Could you do the cover for the robot's lower back, between the chest's rear cover and the waist? It moves with the chest.

Coordinates are from the floor at the body's centre, y back, z up. The chest tilts about a lateral axis at y 0, z 1065, 10 degrees back and 20 forward. Below it, the waist's own panels don't tilt with it; they reach z 1046 and y 95. The cover fixes to a frame plate with its rear face at y 42 and M3 threads at x ±26, z 1141 and 1170. The chest's rear cover begins at z 1201 in the middle. The front rib cover ends at y −1.5. The arms hang outside x ±160. The front covers' screws are reached through this plate, so the cover must come off from behind with an ordinary driver. It carries no load but a hand's push. Ten a year.

Leaning back decides the lower edge. A point at y 118, z 1082 drops to about z 1061 when the chest tilts by 10 degrees, so starting the cover near there leaves about 15 mm above the waist's panels.

The cover is a curved band, up to about 290 mm wide, of 2.5 mm sintered PA12, sanded and painted. It needs no mould for ten pieces. The upper edge rises to z 1190 in the middle and falls toward the sides, with a clear gap to the chest's cover. The front edge lies at y 1.5, 3 mm from the front rib cover.

The skin stands some 70 mm behind the frame plate. Four hollow posts bridge that gap, 11 mm outside and 7 mm inside, each with a 3 mm floor on the plate. An M3 cap screw drops down the bore, and a long hexagon driver follows. With four screws out the cover comes straight back and bares the plate.

The cover is held only at x ±26, so a plain skin would be too soft for a hand's push: 10 N sideways on a front edge would bend that end in by some 30 mm (PA12 at 1650 MPa). A rib therefore runs along the whole upper edge and another along the lower one, 2.5 mm thick, measured upright, and standing 12 mm inward from the skin. Reckoned as a beam, the band's second moment of area rises from some 220 to 3400 mm⁴, which cuts the 30 mm to about 2 mm (30 × 220 / 3400). The ribs stay some 10 mm or more from the posts, and the cover still comes straight back.

The part in build123d (millimetres):

```python
"""Rib back."""

import math
from bisect import bisect
from functools import cache
from itertools import accumulate
from build123d import *

CLEAR = {2: 2.4, 2.5: 2.9, 3: 3.4, 4: 4.5, 5: 5.5, 6: 6.6, 8: 9}
CHEST_Y = 36
CHEST_T = 6
RIB_BACK_SCREWS = [(x, z) for x in (-26, 26) for z in (1141, 1170)]
WALL = 2.5
WELL_D = 11
WELL_BORE = 7
WELL_FLOOR = 3
EDGE_RIB_T = 2.5  # measured upright
EDGE_RIB_H = 12  # inward from the skin


def centred(rows, n, mid=0):
    return tuple((z, -half, half, front, back, rest[0] if rest else n, mid) for z, half, front, back, *rest in rows)


RIBS = centred([(1018, 133, -129, 118), (1065, 139, -134, 118), (1140, 146, -132, 112), (1196, 143, -122, 102)], 2.4)
RIDGE_H = 3
RIDGE_W = 24
RIB_BACK_EDGE = [(0, 1085), (90, 1082), (154, 1078, 1), (154, 1150, 1), (133, 1162), (92, 1176), (43, 1188), (0, 1191)]
Y = Vector(0, 1, 0)
Z = Vector(0, 0, 1)
O = Vector(0, 0, 0)


def at_y(y, points, dx=0, dz=0):
    return [Vector(x + dx, y, z + dz) for x, z in points]


def across_y(y):
    """A sketch plane (x, z) at y; it looks toward -y."""
    return Plane.XZ.offset(-y)


def rod(at, way, d, length):
    return Solid.make_cylinder(d / 2, length, Plane(Vector(at), z_dir=way))


def drill(points, way, d, depth):
    add([rod(p, way, d, depth) for p in points], mode=Mode.SUBTRACT)


def symmetric(half):
    """A whole outline from its right half."""
    return [*half, *((-p[0], *p[1:]) for p in reversed(half) if p[0])]


UPRIGHT = Plane(O, x_dir=Z, z_dir=Y)


def smooth(fine, spans, start, end):
    """A spline through even steps along these points; it leaves and arrives in the given directions."""
    run = [0, *accumulate((b - a).length for a, b in zip(fine, fine[1:]))]
    spots = [(bisect(run, s := run[-1] * k / spans) - 1, s) for k in range(1, spans)]
    points = [fine[0], *(fine[i] + (fine[i + 1] - fine[i]) * ((s - run[i]) / (run[i + 1] - run[i])) for i, s in spots), fine[-1]]
    return Edge.make_spline(points, [way.normalized() * (run[-1] / spans) for way in (start, end)], parameters=list(range(spans + 1)), scale=False)


def cross_section(x, y0, y1, z0, z1, above, below, mid, ridge=None):
    """Two half superellipses across X that meet at their widest line, mid; the lower one may rise to a crease at y = ridge."""
    y, half = (y0 + y1) / 2, (y1 - y0) / 2

    def arc(high, power, start=0, end=math.pi):
        turns = [start + (end - start) * k / 200 for k in range(201)]
        return [Vector(x, y + half * math.copysign(abs(math.cos(t)) ** (2 / power), math.cos(t)), mid + high * round(math.sin(t), 12) ** (2 / power)) for t in turns]

    back = smooth(arc(z1 - mid, above), 12, Z, -Z)
    if ridge is None:
        return Wire([back, smooth(arc(z0 - mid, below), 12, -Z, Z)])
    crest, wide = math.acos(math.copysign(abs((ridge - y) / half) ** (below / 2), ridge - y)), min(RIDGE_W, ridge - y0, y1 - ridge)
    up, down = ([p - Z * RIDGE_H * max(0, 1 - abs(p.Y - ridge) / wide) ** 2 for p in arc(z0 - mid, below, *span)] for span in ((0, crest), (crest, math.pi)))
    return Wire([back, smooth(up, 6, -Z, up[-1] - up[-2]), smooth(down, 6, down[1] - down[0], Z)])


def evened(rows):
    """Rows at even steps, on curves that pass through the given ones and never overshoot them."""
    steps = [math.hypot(b[0] - a[0], max(abs(v - u) for u, v in zip(a[1:5], b[1:5]))) for a, b in zip(rows, rows[1:])]
    rates = [[(v - u) / h for u, v in zip(a, b)] for a, b, h in zip(rows, rows[1:], steps)]
    slopes = [rates[0], *([2 * p * q / (p + q) if p * q > 0 else 0 for p, q in zip(a, b)] for a, b in zip(rates, rates[1:])), rates[-1]]
    out, count = [], min(2 * len(rows) + 2, 26)
    for i in range(count):
        s, k = i * sum(steps) / (count - 1), 0
        while k < len(steps) - 1 and s > steps[k]:
            s, k = s - steps[k], k + 1
        t, h = s / steps[k], steps[k]
        out.append([(1 + 2 * t) * (1 - t) ** 2 * a + t * (1 - t) ** 2 * h * p + t * t * (3 - 2 * t) * b + t * t * (t - 1) * h * q for a, b, p, q in zip(rows[k], rows[k + 1], slopes[k], slopes[k + 1])])
    return out


@cache
def skin(rows, inset=0.0, crown=None, along_x=False):
    """The smooth solid through the rows; with inset, the room that far inside it, which runs past its open ends."""
    rows = [(*r[:5], *(r[5] if isinstance(r[5], tuple) else (r[5], r[5])), *r[6:]) for r in rows]
    if crown:
        top, x0, x1, y0, y1, above, below, mid = rows.pop()
        apex = (y0 + y1) / 2
        for f in (0.97, 0.92, 0.85, 0.75, 0.62, 0.48, 0.33, 0.2, 0.1):
            rows.append((top - crown * (1 - math.sqrt(1 - f * f)), x0 * f, x1 * f, apex + (y0 - apex) * f, apex + (y1 - apex) * f, 2 + (above - 2) * f, 2 + (below - 2) * f, apex + (mid - apex) * f))
    rows = evened(rows)
    if inset:
        inner = []
        for k, row in enumerate(rows):
            a, b = rows[max(k - 1, 0)], rows[min(k + 1, len(rows) - 1)]
            slopes = [(b[i] - a[i]) / (b[0] - a[0]) * (-1) ** i for i in range(1, 5)]
            steepest = max(slopes, key=abs)
            rise = inset * steepest / math.hypot(1, steepest)
            inner.append([row[0] + rise, *(row[i] + (-1) ** i * (m * rise - inset * math.hypot(1, m)) for i, m in enumerate(slopes, 1)), *row[5:]])
        inner[0][0] = min(inner[0][0], rows[0][0] - 1)
        if not crown:
            inner[-1][0] = max(inner[-1][0], rows[-1][0] + 1)
        rows = inner
    return Solid.make_loft([(Plane.XY if along_x else UPRIGHT) * cross_section(*row) for row in rows])


def trim_line(points, spans=1):
    """A smooth closed curve inside these points, held into the corners that have a radius."""
    poles = []
    for before, point, after in zip(points[-1:] + points, points, points[1:] + points[:1]):
        p = Vector(point[:2])
        reach = [(Vector(q[:2]) - p).normalized() * min(1.5 * point[2], (Vector(q[:2]) - p).length / 2.2) for q in (before, after)] if len(point) > 2 else None
        poles += [p + reach[0], p, p + reach[1]] if reach else [p]
    curve = Edge.make_bspline(poles, range(len(poles) + 1), 3, periodic=True)
    return Face(Wire([curve.trim(k / spans, (k + 1) / spans) for k in range(spans)] if spans > 1 else [curve]))


def from_front(points, y0=-300, y1=300, spans=1):
    return Solid.extrude(across_y(y1) * trim_line(points, spans), -Y * (y1 - y0))


def panel(rows, *trims, wall=WALL, **form):
    """The part of a skin that lies inside all the trims, as a shell."""
    add(skin(rows, **form))
    add(skin(rows, wall, **form), mode=Mode.SUBTRACT)
    for trim in trims:
        add(trim, mode=Mode.INTERSECT)


def posts(rows, points, way, d, wall=WALL, **form):
    """Bosses from these points out to the shell."""
    add([s for p in points for s in (rod(p, way, d, 300) & skin(rows, wall / 2, **form)).solids()])


def screw_wells(rows, points, way, **form):
    """Hollow bosses whose floors take an M3 screw from outside."""
    posts(rows, points, way, WELL_D, **form)
    drill([p + way * WELL_FLOOR for p in points], way, WELL_BORE, 300)
    drill(points, way, CLEAR[3], WELL_FLOOR)


@cache
def make_rib_back():
    """Held only near its middle, so a rib along the upper and the lower edge stiffens its free ends."""
    between = [(x, z + (EDGE_RIB_T if z < 1100 else -EDGE_RIB_T), *corner) for x, z, *corner in RIB_BACK_EDGE]
    with BuildPart() as band:
        panel(RIBS, from_front(symmetric(RIB_BACK_EDGE), y0=1.5), wall=WALL + EDGE_RIB_H)
        add((skin(RIBS, WALL) & from_front(symmetric(between))).solids(), mode=Mode.SUBTRACT)  # leaves the plain skin between the ribs
        screw_wells(RIBS, at_y(CHEST_Y + CHEST_T, RIB_BACK_SCREWS), Y)
    return band.part


result = make_rib_back()
```
